- Guides one of two vertical rods that carry the earthing bridge behind the fuses. The rods are 12 mm thick, 120 mm apart, and move 63 mm.
- Heights are from the underside of the cross bearer.
- The bearer has 18.3 mm holes in flanges at 0 to 3 and 57 to 60. A copper bar with an 18.5 mm hole lies on it, up to 65.
- Two PTFE-lined bushes, 14 mm outside and 12 mm long, carry the rod.
- Polyurethane buffers, 26 mm across with a 17.5 mm bore, go on both ends. They seat at -1.4 and 74, and their free faces lie at -16.4 and 89. Stops on the rod strike them there.
- About 300 N drives the bridge, up to 94 mm beside and 59 mm behind the midpoint of the rods.
- Sealed in SF6 for 30 years, without service; 1,000 operations.
- 1,200 yearly.

The bridge is pushed well off its rods' centre, so the danger is that it jams. A long guide prevents this. With 92 mm over the bushes and a force 111 mm off centre, the rods lock only above a friction of 92 / (2 × 111) = 0.41. PTFE linings stay well below that.

It is a sleeve turned from 304 stainless, 18 mm outside, with a 14 mm bore for a bush at each end. Stainless needs no coating in the sealed gas.

- **Float:** a 26 mm collar rests on the copper bar, and a circlip in a 17 mm groove holds the sleeve below the bearer with 0.2 mm of end play. In its 18.3 mm holes the guide can line up with its rod, so the two rods don't fight each other.
- **Buffer seats:** the collar is 9 mm high, which puts the upper buffer at 74. The lower one bears on the circlip.
- **Ends:** necks about 8 mm long hold the buffers. They stop at least 6 mm inside the free faces, so the rods' stops meet rubber first.

The model, in CadQuery:

```python
"""Bridge guide. z runs up from the unit's floor, so the underside of the cross bearer lies at 890."""

import cadquery as cq

BEARER_Z = (890, 950)
EARTH_BAR = (970, 30, 5)
END_PLAY = 0.2
GUIDE_D, GUIDE_Z, GUIDE_COLLAR, GUIDE_BUSH = 18, (880, 972), (26, 9), (14, 12)  # with PTFE bushes it locks only above a friction of 0.4


def steps(start, *lands, bore=0):
    """The profile of a stepped shaft: each land is a diameter and the z at which it ends."""
    points, z = [(bore / 2, start)], start
    for d, end in lands:
        points += [(d / 2, z), (d / 2, end)]
        z = end
    return cq.Workplane("XZ").polyline(points + [(bore / 2, z)]).close()


COLLECTOR_TOP = BEARER_Z[1] + EARTH_BAR[2]

(foot, top), (collar, high), under = GUIDE_Z, GUIDE_COLLAR, BEARER_Z[0] - END_PLAY
guide = steps(
    foot,
    (GUIDE_D, under - 1.3),
    (GUIDE_D - 1, under),
    (GUIDE_D, COLLECTOR_TOP),
    (collar, COLLECTOR_TOP + high),
    (GUIDE_D, top),
    bore=GUIDE_BUSH[0],
).revolve(360, (0, 0, 0), (0, 1, 0))

result = guide
```
